This is the front, floor and back of a control box on a welding carriage's deck. Two flat side plates and a sloping panel close it.

Datum: mid-width (x), front face (y), deck (z), in mm.
- Space: 58 wide between the sides, y 0 to 108.
- Panel: its underside is at z 50 in front and rises backward at 14 degrees. A frame welded in under it carries it on standoffs, with a sponge seal between.
- M4 deck screws: x -11 and 21, y 18 and 72.
- Cable grommet, 18: x 13, y 39.
- Board standoffs for 4.2 holes: x ±23, y 49 and 88.5.
- Front sockets: 19 hole at x -12, z 18, with three 2.2 tapping screws on a 25 circle, one straight up; 16.3 hole at x 16, z 17.
- Guard the panel's controls against knocks from behind.
- Spatter, dust and rough handling. 1,200 a year.

Three walls in one strip need only two bends and leave no seam between floor, front and back. I cut it from 1.5 mm DC01, with every hole made in the flat, and bend it on an inside radius of 1.5 mm. Steel welds easily to the side plates and, once painted, stands spatter.

The front wall is 49.8 mm high and stops 0.2 mm under the panel, so the panel never rests on it. The back wall reaches the panel's slope at 76.6 mm. From there a tongue 33 mm wide runs on to 87 mm, with corners rounded to 8 mm. It stands about 10 mm above the slope and takes knocks from behind, and it costs no extra piece because it is part of the same blank.

The deck screws get 4.5 mm holes. The socket screws get 1.7 mm holes, in which 2.2 mm tapping screws cut their own thread. The large socket's hole stays 8.5 mm above the deck, clear of the bend.

CAD program (CadQuery, mm):

```python
"""Box shell. Front, floor and back in one strip; the back ends in a guard. Here the front face is at y -60 and the deck at z 67."""

import math
import cadquery as cq

DECK_W = 120
DECK_Z = 67
EDGE_Y = DECK_W / 2
PLAY = 0.2
BOX_X, BOX_W, BOX_BACK, BOX_T, BOX_SIDE_T = -68, 62, 48, 1.5, 2
PANEL_Z = 117
PANEL_SLOPE = 14
GUARD_X = 16.5
GUARD_Z = 154
GUARD_R = 8
POWER_AT, POWER_HOLE, POWER_PCD = (-12, 85), 19, 25  # GX20 socket
TRIGGER_AT = (16, 84)
TRIGGER_HOLE = 16.3
BOX_SCREWS = [(BOX_X + a, y) for y in (-42, 12) for a in (-11, 21)]
GROMMET_AT, GROMMET_D = (-55, -21), 18  # the motor's plug passes this hole
BOARD_Y = 14
BOARD_HOLES = [(a, b) for b in (-25, 14.5) for a in (-23, 23)]
SHELL_W = BOX_W - 2 * BOX_SIDE_T
CLEAR = {3: 3.4, 4: 4.5, 5: 5.5, 6: 6.6, 10: 10.5}
STANDOFF_D = 4.2


def polar(r, degrees):
    return (r * math.cos(math.radians(degrees)), r * math.sin(math.radians(degrees)))


def slope_at(y, depth=0):
    """Where the plane that far under the panel crosses y."""
    return (y, PANEL_Z + (y + EDGE_Y) * math.tan(math.radians(PANEL_SLOPE)) - depth / math.cos(math.radians(PANEL_SLOPE)))


FRONT_TOP, SHOULDER_Z = PANEL_Z - PLAY, slope_at(BOX_BACK - BOX_T)[1]
POWER_SCREWS = [(POWER_AT[0] + a, POWER_AT[1] + b) for a, b in (polar(POWER_PCD / 2, 90 + 120 * k) for k in range(3))]
STANDOFFS = [(a, BOARD_Y + b) for a, b in BOARD_HOLES]
FLOOR_HOLES = [(CLEAR[4], [(x - BOX_X, y) for x, y in BOX_SCREWS]), (GROMMET_D, [(GROMMET_AT[0] - BOX_X, GROMMET_AT[1])]), (STANDOFF_D, STANDOFFS)]
FRONT_HOLES = [(POWER_HOLE, [POWER_AT]), (TRIGGER_HOLE, [TRIGGER_AT]), (1.7, POWER_SCREWS)]

# the bent strip: inside radius BOX_T, outside radius 2 * BOX_T
inside_bends = cq.selectors.BoxSelector(
    (-SHELL_W, -EDGE_Y, DECK_Z + BOX_T / 2),
    (SHELL_W, BOX_BACK, DECK_Z + BOX_T * 3 / 2),
)
shell = (
    cq.Workplane("YZ")
    .polyline([
        (-EDGE_Y, FRONT_TOP),
        (-EDGE_Y, DECK_Z),
        (BOX_BACK, DECK_Z),
        (BOX_BACK, SHOULDER_Z),
        (BOX_BACK - BOX_T, SHOULDER_Z),
        (BOX_BACK - BOX_T, DECK_Z + BOX_T),
        (BOX_T - EDGE_Y, DECK_Z + BOX_T),
        (BOX_T - EDGE_Y, FRONT_TOP),
    ])
    .close()
    .extrude(SHELL_W / 2, both=True)
    .edges("|X").edges(inside_bends).fillet(BOX_T)
    .edges("|X and <Z").fillet(2 * BOX_T)
)

guard = (
    cq.Workplane("XZ", origin=(0, BOX_BACK, 0))
    .moveTo(0, (SHOULDER_Z + GUARD_Z) / 2)
    .rect(2 * GUARD_X, GUARD_Z - SHOULDER_Z)
    .extrude(BOX_T)
    .edges("|Y and >Z").fillet(GUARD_R)
)
shell = shell.union(guard)

for plane, origin, holes in (
    ("XY", (0, 0, DECK_Z), FLOOR_HOLES),
    ("XZ", (0, BOX_T - EDGE_Y, 0), FRONT_HOLES),
):
    for d, spots in holes:
        shell = shell.cut(cq.Workplane(plane, origin=origin).pushPoints(spots).circle(d / 2).extrude(BOX_T))

result = shell
```
